Please cover the oil tank and valves in the front half of a centre-jointed machine. The datum is the steering pin, with distances forward of it.

The hood rests on two level bulkheads, with M6 threads 280 either side of centre at 95 and 540. Side plates stand 345 either side. Behind the pin, the rear half's cowl has a nose at 160 and sides running back at 45°, with an opening 436 wide in it. The cowl swings 30° each way. Hoses pass into that opening and need cover from splashed concrete.

Seen from the front, a 72 mm filler cap stands 167 left at 295, its top 8 below the hood. It must be reachable with the hood on. Fitters also want a look at the valves, which stand 205 right, from 185 to 485. People will lean on it. 150 a year.

One sheet of 3 mm DC01, laser-cut and creased once, does the job without a tool. It is 674 wide, which leaves 8 each side to the frame for an edge trim. Four 6.6 holes meet the bulkheads' threads.

The tail decides the outline. It reaches about 150 behind the steering pin, over the hoses, and falls by 3°. At full width its corners would strike the cowl's slanted sides at about 24° of steering, so it tapers to 430 and passes through the opening at 30°.

Two slots, 164 by 116, lie 167 either side of centre. A hand reaches the filler through the left one, and the right one looks down on the middle valves; for the others the hood comes off. White paint finishes it.

CAD program (build123d, mm):

```python
"""Hood. x runs to the right as seen from the front, and y runs back, with the steering pin at y = 1180. z = 0 is the underside of the level part."""

from build123d import *

X, Y, Z = Vector(1, 0, 0), Vector(0, 1, 0), Vector(0, 0, 1)
SIDES = (-1, 1)
CLEAR = {3: 3.2, 5: 5.5, 6: 6.6, 8: 9, 10: 11, 12: 13.5}  # ISO 273 medium, but fine for M3
FRONT_Y = 540
PIVOT_GAP = 190
PLATE_T = 10
PIVOT_GRIP = PIVOT_GAP + 2 * PLATE_T
TUB_FRONT = FRONT_Y + PIVOT_GRIP / 2
TUB_BACK = 1080
HOOD_T = 3
HOOD_HALF = 337
HOOD_FRONT = 624
HOOD_CREASE = 1150
HOOD_TAIL = 180
HOOD_TAIL_HALF = 215
HOOD_SCREW_X = 280
HOOD_SLOT, HOOD_SLOT_X, HOOD_SLOT_Y = (164, 116), 167, 885
HOOD_SCREWS = [(s * HOOD_SCREW_X, y) for y in (TUB_FRONT - PLATE_T / 2, TUB_BACK + PLATE_T / 2) for s in SIDES]


def at(point, way=Z, across=None):
    """A place whose z runs along way."""
    way = Vector(way).normalized()
    across = Vector(across or (Y if abs(way.X) > 0.9 else X))
    return Location(Plane(point, x_dir=across - way * across.dot(way), z_dir=way))


def outline(points, corner=fillet):
    """A closed sketch. A third number in a point rounds or breaks that corner."""
    with BuildSketch() as sketch:
        Polygon(*[p[:2] for p in points], align=None)
        for u, v, size in (p for p in points if len(p) > 2 and p[2]):
            corner(sketch.vertices().sort_by_distance((u, v, 0))[0], size)
    return sketch.sketch


def rectangle(u0, u1, v0, v1, r=0):
    return [(u0, v0, r), (u1, v0, r), (u1, v1, r), (u0, v1, r)]


def plate(plane, points, t, mode=Mode.ADD):
    extrude(plane * outline(points), t, dir=plane.z_dir, mode=mode)


def rounds(points, way, d, length, mode=Mode.ADD):
    with Locations([at(p, way) for p in points]):
        Cylinder(d / 2, length, align=(Align.CENTER, Align.CENTER, Align.MIN), mode=mode)


def holes(points, way, d, depth):
    rounds(points, way, d, depth, Mode.SUBTRACT)


def slots(plane, centres, length, width, t, angle=0):
    with BuildSketch(plane) as sketch:
        with Locations(centres):
            SlotOverall(length, width, rotation=angle)
    extrude(sketch.sketch, t, dir=plane.z_dir, mode=Mode.SUBTRACT)


def bend(plane, a, b, angle, t, r):
    """Bends a panel's edge a-b (metal to its left) toward the plane's normal. Gives the flange's plane: x from b to a, y outward."""
    a, b = plane.from_local_coords(a), plane.from_local_coords(b)
    hinge = Axis(b + plane.z_dir * (r + t), a - b)
    root = Plane(b, x_dir=a - b, z_dir=plane.z_dir)
    section = Plane(b, x_dir=a - b, z_dir=-root.y_dir) * outline(rectangle(0, (a - b).length, 0, t))
    revolve(section, hinge, angle)
    origin = hinge.position + (b - hinge.position).rotate(Axis((0, 0, 0), hinge.direction), angle)
    return Plane(origin, x_dir=a - b, z_dir=plane.z_dir.rotate(Axis((0, 0, 0), hinge.direction), angle))


def on_z(points, z):
    return [(u, v, z) for u, v in points]


with BuildPart() as hood:
    top = Plane((0, 0, HOOD_T), x_dir=-X, z_dir=-Z)
    plate(top, rectangle(-HOOD_HALF, HOOD_HALF, HOOD_FRONT, HOOD_CREASE), HOOD_T)
    tail = bend(top, (HOOD_HALF, HOOD_CREASE), (-HOOD_HALF, HOOD_CREASE), 3, HOOD_T, HOOD_T)  # the tail swings inside the cowl's gate
    plate(tail, [(0, 0), (2 * HOOD_HALF, 0), (2 * HOOD_HALF, 16), (HOOD_HALF + HOOD_TAIL_HALF, HOOD_TAIL, 10), (HOOD_HALF - HOOD_TAIL_HALF, HOOD_TAIL, 10), (0, 16)], HOOD_T)
    slots(Plane.XY, [(s * HOOD_SLOT_X, HOOD_SLOT_Y) for s in SIDES], *HOOD_SLOT, HOOD_T)
    holes(on_z(HOOD_SCREWS, 0), Z, CLEAR[6], HOOD_T)

result = hood.part
```
